Seven leads, the thickest 6 mm, run down the face of a leaning pedestal plate to the robot's deck. Four come from a motor drum, and three through a hole in the plate. They need a cover.

The datum is the drum's axis; x is across the plate and y up along it. The plate is 116 mm wide and 20 thick. Screws come through it from behind at (50, -130), (-49, -115), (50, -210) and (-49, -170). The drum's lower edge is an arc of radius 52.2 about (0, -46), with a corner of radius 4 about (54, -86). The level foot crosses the plate's centre line at y = -231.7, and the plate leans 36 degrees, so that the foot lies lower on the +x side.

At x above 8 the leads stand up to 42 off the plate; toward -x they lie low. Stay within the drum's 53 mm. It only has to take knocks by hand. 60 a year.

The section is a plain channel, but both ends are cut to awkward lines: an arc at the drum and a slant at the foot. Both can be cut in a flat blank before it is folded, but sheet would also need inward flanges with press nuts for the screws. A print has its screw blocks built in, so I print it in PA12 with 2.5 mm walls and paint it.

The channel is as wide as the plate. On the +x side it stands 51 mm high, which leaves 48.5 inside for leads that reach 42. From x = 8 it slopes down to 16 mm at the other edge, where the leads lie low, so the pedestal looks slimmer.

The upper end follows the drum's outline with a gap of 0.3 mm. The lower end is cut at 36 degrees, 0.3 mm above the foot. These gaps keep paint and printing errors from forcing the parts apart.

Four blocks, 13 mm high and joined to the side walls, take 3.5 mm tapping screws from behind the plate. No screw is seen from the front, and the middle stays free for the leads.

CAD program (FreeCAD, mm):

```python
"""Pedestal cover. A channel over the leads, between the foot and the drum, whose sizes are named SHROUD.

z runs along the drum's axis, and the face of the plate that the cover stands on lies at z = 79.
"""

import math
import FreeCAD as App
import Part
from FreeCAD import Vector

PILOT = {2.9: 2.3, 3.5: 2.8}  # holes for screws that form their thread in plastic
WALL = 2.5  # printed covers
SEAM = 0.3  # between covers


def polar(radius, angle):
    return radius * math.cos(math.radians(angle)), radius * math.sin(math.radians(angle))


def pair(size, about=0):
    return about - size, about + size


def outline(corners):
    """A flat face through corners (x, y) or (x, y, radius)."""
    points = [Vector(c[0], c[1], 0) for c in corners]
    bends = []
    for corner, point, before, after in zip(corners, points, points[-1:] + points[:-1], points[1:] + points[:1]):
        if len(corner) == 2:
            bends.append((point, point, point))
            continue
        radius = corner[2]
        back, onward = (before - point).normalize(), (after - point).normalize()
        half = back.getAngle(onward) / 2
        reach = radius / math.tan(half)
        middle = point + (back + onward).normalize() * (radius / math.sin(half) - radius)
        bends.append((point + back * reach, middle, point + onward * reach))
    edges = []
    for (start, middle, end), following in zip(bends, bends[1:] + bends[:1]):
        if (end - start).Length > 1e-6:
            edges.append(Part.Arc(start, middle, end).toShape())
        edges.append(Part.LineSegment(end, following[0]).toShape())
    return Part.Face(Part.Wire(edges))


def hull(circles):
    """The face inside a belt that runs anticlockwise round circles (x, y, radius)."""
    following = circles[1:] + circles[:1]
    angles = []
    for (x, y, r), (u, v, s) in zip(circles, following):
        angles.append(math.degrees(math.atan2(v - y, u - x) - math.acos((r - s) / math.hypot(u - x, v - y))))
    edges = []
    for (x, y, r), (u, v, s), angle, onward in zip(circles, following, angles, angles[1:] + angles[:1]):
        start = Vector(x, y, 0) + Vector(*polar(r, angle), 0)
        turn = (onward - angle) % 360
        end, middle, leave = [Vector(u, v, 0) + Vector(*polar(s, a), 0) for a in (angle, angle + turn / 2, onward)]
        edges.append(Part.LineSegment(start, end).toShape())
        edges.append(Part.Arc(end, middle, leave).toShape())
    return Part.Face(Part.Wire(edges))


def bent(points, thickness, radius):
    """Section of a bent sheet that lies to the left of a line through points."""
    ways = [(Vector(*b, 0) - Vector(*a, 0)).normalize() for a, b in zip(points, points[1:])]
    right, left = [], []
    for point, before, after in zip(points, ways[:1] + ways, ways + ways[-1:]):
        way = before + after
        across = Vector(-way.y, way.x, 0) * (thickness / (1 + before.dot(after)))
        turn = before.cross(after).z
        radii = [(), ()] if abs(turn) < 1e-9 else [(radius + thickness,), (radius,)][::1 if turn > 0 else -1]
        right.append((*point, *radii[0]))
        left.append((point[0] + across.x, point[1] + across.y, *radii[1]))
    return outline(right + left[::-1])


def block(xs, ys, zs):
    return Part.makeBox(abs(xs[1] - xs[0]), abs(ys[1] - ys[0]), abs(zs[1] - zs[0]), Vector(min(xs), min(ys), min(zs)))


DECK_Z = 231  # underside
FOOT_T = 12
LINK = 510
LOWER_ANGLE = 25
ELBOW, ELBOW_HALF = (215, 706), 60  # a joint of the robot's arm, from which the drum's axis is placed above the floor
SHOULDER = Vector(*ELBOW, 0) - Vector(0, ELBOW_HALF, 0) - Vector(*polar(LINK, LOWER_ANGLE), 0)
LEAN, DRUM_R, PEDESTAL_W = 36, 58, (59, 79)
FOOT_TOP = DECK_Z + FOOT_T
SHROUD_W = 132
SHROUD_DROP = 46
SHROUD_PATCH = -90
CAP_W = 151
PEDESTAL_SCREWS = [(50, -130), (-49, -115), (50, -210), (-49, -170)]


def at_height(x, z):
    """The point of the pedestal at x across it and z above the floor."""
    return x, (z - SHOULDER.y - polar(x, LEAN)[1]) / polar(1, LEAN)[0]


def shroud_outline(inset):
    return hull([(0, 0, DRUM_R - inset), (0, -SHROUD_DROP, 0.9 * DRUM_R - inset), (DRUM_R - 4, SHROUD_PATCH + 4, 4 - inset)])


base, face = PEDESTAL_W[1], SHROUD_W - 2
line = [(DRUM_R, base), (DRUM_R, face), (8, face), (-DRUM_R, base + 16), (-DRUM_R, base)]
section = bent(line, WALL, 2)
section.Placement = App.Placement(Vector(0, -SHROUD_DROP, 0), App.Rotation(Vector(1, 0, 0), 90))
cover = section.extrude(Vector(0, -LINK / 2, 0))

blocks = [
    block((x - math.copysign(5, x), math.copysign(DRUM_R - 1, x)), pair(5, y), (base, base + 13))
    for x, y in PEDESTAL_SCREWS
]
cover = cover.multiFuse(blocks).removeSplitter()
for x, y in PEDESTAL_SCREWS:
    cover = cover.cut(Part.makeCylinder(PILOT[3.5] / 2, 11, Vector(x, y, base)))

cover = cover.cut(shroud_outline(-SEAM).extrude(Vector(0, 0, CAP_W)))

# the end over the foot is cut level with the floor
below = Part.makeBox(400, 200, 200, Vector(-200, -200, 0))
below.Placement = App.Placement(
    Vector(*at_height(0, FOOT_TOP + SEAM), 0), App.Rotation(Vector(0, 0, 1), -LEAN)
) * below.Placement
cover = cover.cut(below)

result = cover.removeSplitter()
Part.show(result)
```
